Under each motor of a heavy drone sits a housing that holds the speed controller, sheds its heat into the propeller's downwash, and passes 415 N of lift and 22 N m of torque from the motor to the arm. From the motor's axis, x outboard, the controller fills x −86 to 52, is 48 mm wide and 16 mm high, and takes M3 screws from above at (−78, 0) and (28, 0); the motor stands on top with a 44 mm register 1.5 mm high, and its plug comes down through a 30 × 12 mm grommet lying across at x −34. Four M4 screws at (±24, ±29.5) run from the arm's bracket below up into the motor, M3 screws from the bracket enter at (50, ±30.5), a flat lid closes the underside, and the controller itself is potted against rain; 800 a year.

The housing is heat sink and structure at once, so it is milled from a block of 6061, which conducts well. It is 159 × 68 × 20 mm.

It is hollowed from below to 17 mm, which leaves a 3 mm ceiling and 1 mm under the controller. The controller is screwed up against that ceiling with countersunk screws, so its heat has a short way out and the motor still sits flat. Four grooves, 2 mm high and 1 mm deep, rib each long side. They leave 1.5 mm of the 2.5 mm wall.

The four M4 screws pass through pillars of 4.5 mm radius that grow out of the walls. The motor's clamping force goes down these pillars and not through the lid's middle. They clear the controller by 1 mm.

The ends stay solid where M3 threads are needed: two for the bracket outboard, and two at x −95.5 for the lid. The register's recess is 1.7 mm deep, so the motor bears on the face around it.

CAD program (FreeCAD, mm):

```python
"""Controller box."""

import math

import FreeCAD as App
import Part
from FreeCAD import Vector

CLEAR = {3: 3.4, 4: 4.5, 5: 5.5, 6: 6.6}  # clearance holes
POD_FRONT = 58
BOX_Z = 35
BOX_TOP = 55
OVAL_X = 24
BOX_BACK, BOX_W, BOX_R, BOX_WALL, BOX_CEILING, BOX_ROOM_BACK = -101, 68, 8, 2.5, 3, -90
RIB_GROOVES, RIB_GROOVE, RIB_END, RIB_CUTTER_D = (39, 43, 47, 51), (2, 1), 10, 25  # cooling ribs along the box's sides
RIB_CUTTER_Y = (BOX_W + RIB_CUTTER_D) / 2 - RIB_GROOVE[1]
POD_BOLT_Y, PILLAR_R, LID_SCREWS, BOX_SCREWS = 29.5, 4.5, [(-95.5, -22), (-95.5, 22)], [(50, -30.5), (50, 30.5)]  # the four M4 screws stand at x ±OVAL_X, y ±POD_BOLT_Y
ESC_W = 48
ESC_SCREWS = [(-78, 0), (28, 0)]
PHASE_X = -34
PHASE_GROMMET = (30, 12)
PILOT_D, PILOT_H = 44, 1.5

UP = Vector(0, 0, 1)


def signs(x, y):
    return [(sx * x, sy * y) for sx in (1, -1) for sy in (1, -1)]


POD_BOLTS = signs(OVAL_X, POD_BOLT_Y)


def drilled(at, diameter, depth):
    """The room of a blind hole with the drill's point, to be subtracted."""
    hole = Part.makeCylinder(diameter / 2, depth, at)
    point = Part.makeCone(diameter / 2, 0, 0.18 * diameter, at + UP * depth)
    return hole.fuse(point)


def slot(start, end, width, height):
    """A slot between the centres of its round ends, extruded upwards."""
    along = (end - start).normalize() * (width / 2)
    across = UP.cross(along)
    edges = [
        Part.LineSegment(start - across, end - across).toShape(),
        Part.Arc(end - across, end + along, end + across).toShape(),
        Part.LineSegment(end + across, start + across).toShape(),
        Part.Arc(start + across, start - along, start - across).toShape(),
    ]
    return Part.Face(Part.Wire(edges)).extrude(UP * height)


def box_outline():
    outline = Part.makeBox(POD_FRONT - BOX_BACK, BOX_W, BOX_TOP - BOX_Z, Vector(BOX_BACK, -BOX_W / 2, BOX_Z))
    return outline.makeFillet(BOX_R, [e for e in outline.Edges if e.BoundBox.ZLength > 1])


def box_room():
    side, front = BOX_W / 2 - BOX_WALL, BOX_SCREWS[0][0] - PILLAR_R
    nose, nose_side = POD_FRONT - BOX_WALL, ESC_W / 2 + 1
    r = BOX_R - BOX_WALL

    def line(x1, y1, x2, y2):
        return Part.makeLine(Vector(x1, y1, BOX_Z), Vector(x2, y2, BOX_Z))

    def arc(x, y, radius, first, last):
        return Part.makeCircle(radius, Vector(x, y, BOX_Z), UP, first, last)

    # the pillars run into the side walls with fillets of their own radius
    fillet_y = side - PILLAR_R
    drop = POD_BOLT_Y - fillet_y
    reach = math.sqrt((2 * PILLAR_R) ** 2 - drop ** 2)
    angle = math.degrees(math.asin(drop / (2 * PILLAR_R)))

    # one side of the room, from the back to the front
    half = [arc(BOX_ROOM_BACK + r, side - r, r, 90, 180)]
    x_from = BOX_ROOM_BACK + r
    for x in (-OVAL_X, OVAL_X):
        half += [
            line(x_from, side, x - reach, side),
            arc(x - reach, fillet_y, PILLAR_R, angle, 90),
            arc(x, POD_BOLT_Y, PILLAR_R, 180 + angle, 360 - angle),
            arc(x + reach, fillet_y, PILLAR_R, 90, 180 - angle),
        ]
        x_from = x + reach
    half += [
        line(x_from, side, front - r, side),
        arc(front - r, side - r, r, 0, 90),
        line(front, side - r, front, nose_side),
        line(front, nose_side, nose - PILLAR_R, nose_side),
        arc(nose - PILLAR_R, nose_side - PILLAR_R, PILLAR_R, 0, 90),
    ]
    other_half = [e.mirror(Vector(0, 0, 0), Vector(0, 1, 0)) for e in reversed(half)]
    front_line = line(nose, nose_side - PILLAR_R, nose, PILLAR_R - nose_side)
    back_line = line(BOX_ROOM_BACK, r - side, BOX_ROOM_BACK, side - r)
    room = Part.Face(Part.Wire(half + [front_line] + other_half + [back_line]))
    return room.extrude(UP * (BOX_TOP - BOX_CEILING - BOX_Z))


box = box_outline().cut(box_room())

box = box.cut(Part.makeCylinder(PILOT_D / 2, PILOT_H + 0.2, Vector(0, 0, BOX_TOP - PILOT_H - 0.2)))
for x, y in POD_BOLTS:
    box = box.cut(Part.makeCylinder(CLEAR[4] / 2, BOX_TOP - BOX_Z + 2, Vector(x, y, BOX_Z - 1)))
for x, y in ESC_SCREWS:
    sink = 6.72 / 2 - CLEAR[3] / 2
    box = box.cut(Part.makeCylinder(CLEAR[3] / 2, BOX_TOP - BOX_Z + 2, Vector(x, y, BOX_Z - 1)))
    box = box.cut(Part.makeCone(CLEAR[3] / 2, 6.72 / 2, sink, Vector(x, y, BOX_TOP - sink)))

length, width = PHASE_GROMMET
end_y = (length - width) / 2
grommet_z = BOX_TOP - BOX_CEILING - 1
box = box.cut(slot(Vector(PHASE_X, -end_y, grommet_z), Vector(PHASE_X, end_y, grommet_z), width, BOX_CEILING + 2))

for x, y in LID_SCREWS + BOX_SCREWS:
    box = box.cut(drilled(Vector(x, y, BOX_Z), 3, 10))

for z in RIB_GROOVES:
    bottom = z - RIB_GROOVE[0] / 2
    for y in (RIB_CUTTER_Y, -RIB_CUTTER_Y):
        box = box.cut(slot(Vector(BOX_BACK, y, bottom), Vector(RIB_END, y, bottom), RIB_CUTTER_D, RIB_GROOVE[0]))

result = box
Part.show(result)
```
